A microscope's camera hangs outside the machine's hood. This part carries it and encloses the light path. Distances run outward from the face of the holder inside.

- A lens tube stands 10 mm out of that face, with an M36 × 1 external thread. Inside it, the light leaves through a 22 mm opening and narrows toward the camera.
- The hood has a 54 mm hole round the axis. Optics and hood sway against each other, so keep at least 5 mm between them.
- Two rings with M40 × 1 internal threads sit at the outer end: a lock ring from 83 to 91 mm, whose first 2 mm are plain, and a clamp ring threaded from 91 to 99 mm.
- The camera's adapter seats in the clamp ring at 99 mm and mustn't touch this part.
- Camera and adapter weigh about 2 N, centred at most 170 mm out.
- It is screwed on by hand after the hood. 120 a year.

Both ends have to run true to one axis, so the part is turned from 6061-T6 bar and anodised.

The inner end has an M36 × 1 thread 11 mm deep, with 3 mm of run-out behind it. It takes the whole 10 mm of the lens tube, so the end face pulls up tight against the holder and squares the tube.

Outside it is 42 mm in diameter, which leaves 6 mm all round in the hood's hole. At 83 mm it steps down to the M40 × 1 thread, and that shoulder stops the lock ring. The tube ends at 98 mm, 1 mm short of the adapter's seat, so the adapter rests on the clamp ring alone.

The bore is 25 mm, wider than the light. The wall is then 8.5 mm, more than strength needs: 2 N at 170 mm bends a tube of this section by 2 × 170³/(3 × 69,000 × 133,600) = 0.0004 mm. A small chamfer breaks the edge at the holder.

The model, in build123d:

```python
"""Camera tube."""

from build123d import *

HOLDER_XS = (-170, -150)
TUBE_THREAD = 36
CAMERA_TUBE_D = 42
LOCK_X = -253
ADAPTER_X = -269
RING_THREAD = 40


def outline(plane, corners, mode=Mode.ADD):
    """A sketch through corners (u, v), or (u, v, radius) where one is rounded."""
    with BuildSketch(plane) as sketch:
        Polygon(*[c[:2] for c in corners], align=None)
        for u, v, radius in (c for c in corners if len(c) == 3):
            fillet(sketch.vertices().sort_by_distance((u, v, 0))[0], radius)
    return sketch.sketch


def turned(profile, mode=Mode.ADD):
    """Revolves corners (diameter, z) about z."""
    revolve(outline(Plane.XZ, [(d / 2, z) for d, z in profile]), Axis.Z, mode=mode)


lock, end = HOLDER_XS[0] - LOCK_X, HOLDER_XS[0] - ADAPTER_X - 1
with BuildPart() as tube:
    turned([(TUBE_THREAD, 0), (CAMERA_TUBE_D - 0.8, 0), (CAMERA_TUBE_D, 0.4), (CAMERA_TUBE_D, lock), (RING_THREAD, lock), (RING_THREAD, end - 0.7), (RING_THREAD - 1.4, end),
            (25, end), (25, 14), (TUBE_THREAD - 1, 14), (TUBE_THREAD - 1, 11), (TUBE_THREAD, 11)])

result = tube.part
```
